In a small steering servo, the most loaded reduction gear turns on a fixed steel pin. This part holds the pin near its upper end, in a plastic cover, and keeps the gear down.

Heights are from the cover's seat face, which looks down at the gear.

- The cover has a hole 2.175 mm across and 1.95 mm deep above that face.
- The pin is 1.5 mm across and passes right through, into clearance beyond.
- The gear's steel end face lies 0.55 mm below the seat face and needs 0.1 mm of play above it. It is flat between diameters of 2.1 and 4 mm.
- The pin pushes sideways with about 100 N at stall.
- The gear turns at up to 800 rpm, greased.
- 10,000 are needed a year.

Greased brass runs well against a steel gear face and turns quickly from bar, so C360 is the choice.

The 2.2 mm body is 0.025 mm larger than its hole, a light press that plastic can bear. A 3 mm flange, 0.45 mm thick, stops against the seat face. It leaves the gear its 0.1 mm of play and overlaps the flat part of its end from 2.1 mm outwards.

The whole piece is 2.2 mm long. Its body enters the cover by 1.75 mm and ends 0.2 mm short of the hole's floor, so the flange always seats first. The 1.53 mm bore lets the cover slide onto the pin. At stall the pin presses with 100 / (1.5 x 2.2) = 30 MPa. Small bevels lead the body into the cover and the pin into the bore.

The model, in CadQuery:

```python
"""Pin bush.

z = 0 is the flange's lower face, 0.45 mm below the cover's seat face, and z runs up into the cover.
thrust_z, cover_seat_z and the heights worked from them count from the servo's underside.
"""

import cadquery as cq

edge_break = 0.1
thrust_z = 21.2
gear_bore = 1.53
third_wheel_t = 1.5
bush_d = 2.2
bush_l = 2.2
bush_flange_d = 3
end_play = 0.1
cover_seat_z = 23.35
third_wheel_z = thrust_z + end_play
third_top = third_wheel_z + third_wheel_t
bush_z = third_top + end_play


def seat(d, depth, lead):
    """A bore from z = 0 upward, with a lead-in."""
    return (
        cq.Workplane("XZ")
        .polyline([(0, 0), (d / 2 + lead, 0), (d / 2, lead), (d / 2, depth), (0, depth)])
        .close()
        .revolve(360, (0, 0, 0), (0, 1, 0))
    )


flange = cq.Workplane("XY").circle(bush_flange_d / 2).extrude(cover_seat_z - bush_z)  # its lower face keeps the gear down

bush = (
    cq.Workplane("XY")
    .circle(bush_d / 2)
    .extrude(bush_l)
    .edges(">Z")
    .chamfer(edge_break)
    .union(flange)
    .cut(seat(gear_bore, bush_l, edge_break))
)

result = bush
```
